This lid closes the dry pod of a pool robot, 2 m under water, and carries both pumps; 50,000 a year. From the centre of its sealing face, the pod's flange reaches 77 mm along x and 66.6 mm along y, and its mouth 62.4 and 51.9 mm; it has a cord seal near its inner edge and 14 screws: at radius 72.6, at 0, ±24.5 and ±49° from each end of x, and at (±16, ±62.1). At x = ±40 a motor hangs below on a plate whose top is 3.5 mm down, with three screws evenly at radius 23, one toward the centre, an 11.9 mm pilot that stands 2.5 mm above the plate, and a 4 mm shaft needing two 12 × 4 mm lip seals under a propeller 14 mm up. Pump housings, from which the whole pod of about 1.5 kg hangs, stand 14 mm up at (49.5, 34.8), (7.8, −14.1), (24.8, −45.7) and half a turn round; a flatted M10 connector sits at (0, −40). A leak test puts 0.5 bar inside.

The test pushes the lid off with about 12,800 mm² × 0.05 MPa = 640 N, or 46 N a screw. In use the water presses it on. A 4 mm plate of PC-ABS with crossed ribs 8 and 6 mm deep on the dry side stiffens it without thick sections.

The seals decide the pump bosses. One bore, about 12 mm across, takes both seals and then the motor's pilot, so shaft and seals share a centre. Above them a nose rises to 0.5 mm below the propeller, which leaves sand little way in.

A 3 mm spigot centres the lid in the pod. Six posts take the screws of the pump housings, from which the pod hangs with about 15 N, or 2.5 N a post. Bosses below take the motor plates. The connector's hole has a flat against turning and a 1.2 mm recess that sets its washer's squeeze. The mould's core forms sealing face and bores together, so no parting line crosses a seal.

The part in FreeCAD (millimetres):

```python
"""Pod lid. z = 0 is the floor the robot stands on, 90 mm under the sealing face; x and y are the brief's."""

import math
import FreeCAD as App
import Part
from FreeCAD import Vector

WALL = 3.2
DRAFT, LEAST_DRAFT = 1, 0.6
BOSS_D, PILOT_D, CLEAR_D = 6.5, 2.3, 3.2  # for ST2.9 thread-forming screws
SOLE_Z = 10
POD_TURN = 31.5
POD_R = 64.6
POD_FLAT = 54.1
POD_CORNER_R = 10
POD_DRAFT = 0.75
POD_TOP_Z = 90
FLANGE_W = 12.5
LID_T = 4
LID_SCREW_OUT = 8
LID_SCREW_ANGLE = 24.5
LID_SCREW_X = 16
LID_RIB_T = 2.4
CROSS_RIB_X = 10.8
CROSS_RIB_H = 8
LONG_RIB_Y = 27
LONG_RIB_H = 6
LEAD_SOCKET_AT = (0, -40)
LEAD_SOCKET_D = 10
LEAD_WASHER_SQUEEZED = 1.2
LEAD_RECESS_D = 14.4
LEAD_SOCKET_FLAT = 4.3
PUMP_X = 40
PLATE_Z = 85
PLATE_T = 1.5
PLATE_SCREW_R = 23
PLATE_ANGLES = (60, 180, 300)
SHAFT_D = 4
SEAL_D, SEAL_H, SEAL_Z, SEALS = 12, 4, 89.5, 2  # radial lip seals 4 x 12 x 4, in tandem, with grease between them
SLINGER_GAP = 0.5  # under the propeller's hub, which throws the sand off the way to the seals
PROP_Z = 104
DUCT_FOOT_Z = 104
DUCT_FEET = [(24, 55.5), (14, -8), (45, -26)]
LID_TOP_Z = POD_TOP_Z + LID_T
SEAL_TOP_Z = SEAL_Z + SEALS * SEAL_H


def tan(degrees):
    return math.tan(math.radians(degrees))


def turned(point, angle):
    """The point, turned about the upright axis."""
    return App.Rotation(Vector(0, 0, 1), angle).multVec(Vector(*point))


PLATE_SCREWS = [turned(turned((PLATE_SCREW_R, 0), angle) + Vector(PUMP_X, 0, 0), end) for end in (0, 180) for angle in PLATE_ANGLES]
LID_SCREWS = [
    *(turned((POD_R + LID_SCREW_OUT, 0), end + k * LID_SCREW_ANGLE) for end in (0, 180) for k in range(-2, 3)),
    *((x, side * (POD_FLAT + LID_SCREW_OUT)) for x in (-LID_SCREW_X, LID_SCREW_X) for side in (1, -1)),
]


def both_ends(points):
    """The points, and their twins half a turn about the upright axis."""
    return [*points, *((-x, -y) for x, y in points)]


def placed(shapes, points):
    """A copy of each shape at each point."""
    return [shape.translated(Vector(*point)) for point in points for shape in shapes]


def post(z0, z1, d, draft=DRAFT):
    """A round boss or core pin, d across at z0, that narrows toward z1."""
    height, base, axis = abs(z1 - z0), Vector(0, 0, z0), Vector(0, 0, math.copysign(1, z1 - z0))
    if draft:
        return Part.makeCone(d / 2, d / 2 - height * tan(draft), height, base, axis)
    return Part.makeCylinder(d / 2, height, base, axis)


def pilot(z0, z1, d=PILOT_D):
    """A cored hole with a lead-in at z0. A deep one has draft, and is d across halfway down."""
    draft = LEAST_DRAFT if abs(z1 - z0) > 6 else 0
    return post(z0, z1, d + abs(z1 - z0) * tan(draft), draft).fuse(post(z0, z0 + math.copysign(0.5, z1 - z0), d + 0.7, 45))


def drafted(outline, z0, z1, draft=DRAFT, offset=0):
    """A prism of outline(offset) at z0, whose sides lean in toward z1."""
    sections = ((z0, offset), (z1, offset - abs(z1 - z0) * tan(draft)))
    return Part.makeLoft([outline(grow).translated(Vector(0, 0, z)) for z, grow in sections], True, True)


def oblong(length, width):
    """An outline for drafted(): a rectangle."""
    def outline(grow):
        x, y = length / 2 + grow, width / 2 + grow
        return Part.makePolygon([Vector(-x, -y, 0), Vector(x, -y, 0), Vector(x, y, 0), Vector(-x, y, 0), Vector(-x, -y, 0)])
    return outline


def flatted(d, flat):
    """An outline for drafted(): a circle with a flat at +x."""
    def outline(grow):
        r, x = d / 2 + grow, flat + grow
        y = math.sqrt(r**2 - x**2)
        top, bottom = Vector(x, y, 0), Vector(x, -y, 0)
        return Part.Wire([Part.Arc(top, Vector(-r, 0, 0), bottom).toShape(), Part.LineSegment(bottom, top).toShape()])
    return outline


def pod_outline(grow=0):
    r, flat, corner_r = POD_R + grow, POD_FLAT + grow, POD_CORNER_R + grow
    # Centre of the corner's arc, which touches the flat and the round end
    cy = POD_FLAT - POD_CORNER_R
    cx = math.sqrt((POD_R - POD_CORNER_R)**2 - cy**2)
    angle = math.atan2(cy, cx)
    middle = (angle + math.pi / 2) / 2
    mx, my = cx + corner_r * math.cos(middle), cy + corner_r * math.sin(middle)
    ex, ey = r * math.cos(angle), r * math.sin(angle)
    edges = []
    for side in (1, -1):
        def at(x, y):
            return Vector(side * x, side * y, 0)
        edges += [
            Part.Arc(at(cx, flat), at(mx, my), at(ex, ey)).toShape(),
            Part.Arc(at(ex, ey), at(r, 0), at(ex, -ey)).toShape(),
            Part.Arc(at(ex, -ey), at(mx, -my), at(cx, -flat)).toShape(),
            Part.LineSegment(at(cx, -flat), at(-cx, -flat)).toShape(),
        ]
    return Part.Wire(edges)


def pod_grown(z):
    """How far the pod's drafted side stands outside its sole's outline at height z."""
    return (z - SOLE_Z) * tan(POD_DRAFT)


def lid_feet():
    """Where the pump housings stand on the lid. DUCT_FEET has them in the robot's axes, from which the pod is turned by POD_TURN."""
    return [turned(point, -POD_TURN) for point in both_ends(DUCT_FEET)]


plate_top, inner = PLATE_Z + PLATE_T, pod_grown(POD_TOP_Z) - WALL - 0.2
lid = drafted(pod_outline, POD_TOP_Z, LID_TOP_Z, DRAFT, FLANGE_W)

# Spigot that centres it in the pod, and ribs against the water's pressure
spigot = drafted(pod_outline, POD_TOP_Z, POD_TOP_Z - 3, 5, inner)
spigot = spigot.cut(drafted(pod_outline, POD_TOP_Z, POD_TOP_Z - 3, -2, inner - 2))
lid = lid.fuse(spigot).removeSplitter()
long_rib = drafted(oblong(110.5, LID_RIB_T), POD_TOP_Z, POD_TOP_Z - LONG_RIB_H)
lid = lid.fuse(placed([long_rib], both_ends([(0, LONG_RIB_Y)]))).removeSplitter()
cross_rib = drafted(oblong(LID_RIB_T, 102), POD_TOP_Z, POD_TOP_Z - CROSS_RIB_H)
lid = lid.fuse(placed([cross_rib], both_ends([(CROSS_RIB_X, 0)]))).removeSplitter()
lid = lid.cut(placed([post(POD_TOP_Z, LID_TOP_Z, CLEAR_D, 0)], LID_SCREWS))

# A flat keeps the lead's socket from turning; its flange seats on the lid, round the recess that sets the washer's squeeze
socket = drafted(flatted(LEAD_SOCKET_D, LEAD_SOCKET_FLAT), POD_TOP_Z, LID_TOP_Z, 0, 0.12)
recess = post(LID_TOP_Z, LID_TOP_Z - LEAD_WASHER_SQUEEZED, LEAD_RECESS_D)
for tool in placed([socket, recess], [LEAD_SOCKET_AT]):
    lid = lid.cut(tool)

# Each bore takes two seals, and alone centres its motor's pilot
pumps = both_ends([(PUMP_X, 0)])
lid = lid.fuse(placed([post(POD_TOP_Z, plate_top, SEAL_D + 5), post(LID_TOP_Z, SEAL_TOP_Z + 1.5, SEAL_D + 5, 2)], pumps)).removeSplitter()
lid = lid.fuse(placed([post(SEAL_TOP_Z + 1.5, PROP_Z - SLINGER_GAP, SEAL_D + 3.5, 35)], pumps)).removeSplitter()
lid = lid.cut(placed([post(plate_top, SEAL_TOP_Z, SEAL_D + 0.02, LEAST_DRAFT), post(plate_top, plate_top + 0.5, SEAL_D + 0.7, 45)], pumps))
lid = lid.cut(placed([post(SEAL_TOP_Z, PROP_Z, SHAFT_D + 1.2, LEAST_DRAFT)], pumps))

lid = lid.fuse(placed([post(POD_TOP_Z, plate_top, BOSS_D), post(LID_TOP_Z, plate_top + 11, BOSS_D)], PLATE_SCREWS)).removeSplitter()
lid = lid.cut(placed([pilot(plate_top, plate_top + 9)], PLATE_SCREWS))

lid = lid.fuse(placed([post(LID_TOP_Z, DUCT_FOOT_Z, BOSS_D + 0.3)], lid_feet())).removeSplitter()
lid = lid.cut(placed([pilot(DUCT_FOOT_Z, LID_TOP_Z)], lid_feet()))

result = lid.removeSplitter()
Part.show(result)
```
